Two stacking crates ride one behind the other on each tier of a hospital cart, and must not slide when it brakes. Design the shelf under them, 800 a year. It is fixed against the undersides of 40 mm slotted rails: two lengthwise, centred 210 mm either side of the middle, and one across the middle; M6 slot nuts can sit anywhere along them. The crates' centres are 185 mm ahead of and behind the middle. Each has a base of 372 x 272 mm, long side across, level with the rails' undersides, and below it a foot 355 x 255 mm, 6 mm deep. A full crate weighs 11.2 kg and is lifted out by hand. Corner brackets fill the space more than 192 mm out and 322 mm along. The shelf is wiped clean.

The crate's own foot can do the locating, so the shelf needs no rims or bends. It is a flat sheet of 3 mm 5052-H32, laser cut and anodised.

Each foot drops into a bay of 360 x 260 mm with 2.5 mm of play all round, and the base rests on the 6 mm that it overlaps. The outer end of each bay is open but for two ears, 25 mm wide, which stop the foot and save the rest of the end strip. The corners are notched for the brackets, with 2 mm to spare. Plain notches would leave two square corners each, and the laser leaves sharp edges, where a hand wipes. So these eight corners are rounded to 3 mm, and all edges are broken by 0.3 mm ahead of the anodising, which leaves 5.7 mm of the overlap flat under the base.

Ten M6 screws hold the sheet, eight along the side rails and two on the cross rail. Half a crate's 110 N presses on a side strip 27 mm from the screw line, 1.5 N m. If 40 mm of sheet at one screw took it all, the stress would be about 30 MPa.

The part in CadQuery (millimetres):

```python
"""Shelf. Screwed under the rails of a tier; each crate's foot drops into a bay, behind two ears"""

import cadquery as cq

SIDES = (1, -1)  # left, right
RACK_X = 230
RACK_Y = 400
PROFILE = 40
POST_X = RACK_X - PROFILE / 2
SHELF_T = 3
SHELF_Y = 332
SHELF_EAR = 25
SHELF_SCREWS = [(a * POST_X, y) for a in SIDES for y in (-285, -95, 95, 285)] + [(a * 90, 0) for a in SIDES]
GUSSET = (38, 55, 36)
CRATE_Y = 185
CRATE_FOOT = (355, 255, 6)

notches = (  # clear of the gussets
    cq.Workplane("XY")
    .rarray(2 * RACK_X, 2 * RACK_Y, 2, 2)
    .rect(2 * PROFILE, 2 * (PROFILE + GUSSET[0] + 2))
    .extrude(-SHELF_T)
    .edges("|Z")
    .fillet(2)
)

bays = (
    cq.Workplane("XY")
    .rarray(1, 2 * CRATE_Y, 1, 2)
    .rect(CRATE_FOOT[0] + 5, CRATE_FOOT[1] + 5)
    .extrude(-SHELF_T)
    .edges("|Z")
    .fillet(12)
)

mouths = (
    cq.Workplane("XY")
    .rarray(1, 2 * SHELF_Y, 1, 2)
    .rect(CRATE_FOOT[0] + 5 - 2 * SHELF_EAR, CRATE_FOOT[1])
    .extrude(-SHELF_T)
)

shelf = (
    cq.Workplane("XY")
    .rect(2 * RACK_X - 12, 2 * SHELF_Y)
    .extrude(-SHELF_T)
    .cut(notches)
    .edges("|Z")
    .filter(lambda e: abs(e.Center().x) > RACK_X - 7 or abs(e.Center().y) > SHELF_Y - 1)
    .fillet(3)  # the notches' outer corners, where a hand wipes
    .cut(bays)
    .cut(mouths)
    .edges("|Z")
    .filter(lambda e: abs(e.Center().x) < CRATE_FOOT[0] / 2 + 4 - SHELF_EAR)
    .fillet(5)
    .copyWorkplane(cq.Workplane("XY"))
    .pushPoints(SHELF_SCREWS)
    .hole(2 * 3.3)
    .faces("|Z")
    .edges()
    .chamfer(0.3)  # all edges are broken before anodising
)

result = shelf
```
